A therapist steadies a walking exoskeleton by two tubular handles. Each end of a handle is screwed flat against a plate, and the screws must not crush the tube.

- Tube: 20 mm outside, 17 mm bore, straight for 68 mm from its end.
- Two M5 screws cross the tube at right angles to its axis, 9 and 23 mm from the end, and thread into the plate behind.
- Load: 200 N at the grip, 108 mm from the tube's end, pulling away from the plate. One end may have to take all of it.
- The part stays in the tube for life. Mass counts, since the machine is worn.
- Quantity: 400 a year.

The tube wall is only 1.5 mm, so the screws' clamping force needs a solid path through the tube. With the tube prying about its end, the outer screw alone would see 200 × 108/23 = 940 N, on top of its tightening force.

A round plug backs the wall. It is turned from 6061 bar to 16.7 mm, which leaves 0.3 mm in the bore for adhesive. It is 30 mm long, so it reaches 7 mm past the centre of the second screw. A 1 mm chamfer on the inner end helps it into the tube.

Two 5.5 mm cross holes, at 9 and 23 mm, let the screws pass. The rest of the plug is solid, and it weighs 16 g.

A 10 mm bore along the axis would save 5 g, but defeat the plug. It is wider than the 8.5 mm screw head, so the clamping force would bend the plug's wall as a ring. At 6 kN, usual for a tightened M5 screw, the moment would be 0.318 × 6000 × 6.7 = 12,800 N mm. Each screw has 15 mm of the plug's length, less its 5.5 mm hole, so the section would be 9.5 × 3.35²/6 = 17.8 mm³ and the stress some 720 MPa, where 6061-T6 yields at 276 MPa. The solid plug takes the force straight through in compression: halfway through, each screw has 15 × 16.7 mm less its hole, or 227 mm², and 6 kN is 26 MPa. Under the head the stress is far higher. Spread over the 33 mm² of the head's ring round the hole, 6 kN would be 180 MPa, but a flat head touches the round tube only along its crest. It presses a small flat into the wall there until that bears the force, and the plug behind keeps the tube from caving in.

CAD program (FreeCAD, mm):

```python
"""Handle plug."""

import FreeCAD as App
import Part
from FreeCAD import Vector

CLEAR = {3: 3.4, 4: 4.5, 5: 5.5, 6: 6.6, 8: 8.2}
HANDLE_D = 20
HANDLE_X = (92, 200)
HANDLE_SCREWS = (101, 115)
HANDLE_PLUG = (16.7, 30)  # backs each end of the tube under its screws, so it is solid: diameter, length


def revolved(profile):
    """The solid of a profile of (diameter, z) about z."""
    points = [Vector(d / 2, 0, z) for d, z in profile]
    face = Part.Face(Part.makePolygon(points + points[:1]))
    return face.revolve(Vector(0, 0, 0), Vector(0, 0, 1), 360)


PLUG_PIN = [(0, 0), (HANDLE_PLUG[0], 0), (HANDLE_PLUG[0], HANDLE_PLUG[1] - 1), (HANDLE_PLUG[0] - 2, HANDLE_PLUG[1]), (0, HANDLE_PLUG[1])]
PLUG_HOLES = [
    Part.makeCylinder(CLEAR[5] / 2, HANDLE_D, Vector(-HANDLE_D / 2, 0, x - HANDLE_X[0]), Vector(1, 0, 0))
    for x in HANDLE_SCREWS
]

plug = revolved(PLUG_PIN)
for hole in PLUG_HOLES:
    plug = plug.cut(hole)

result = plug
Part.show(result)
```
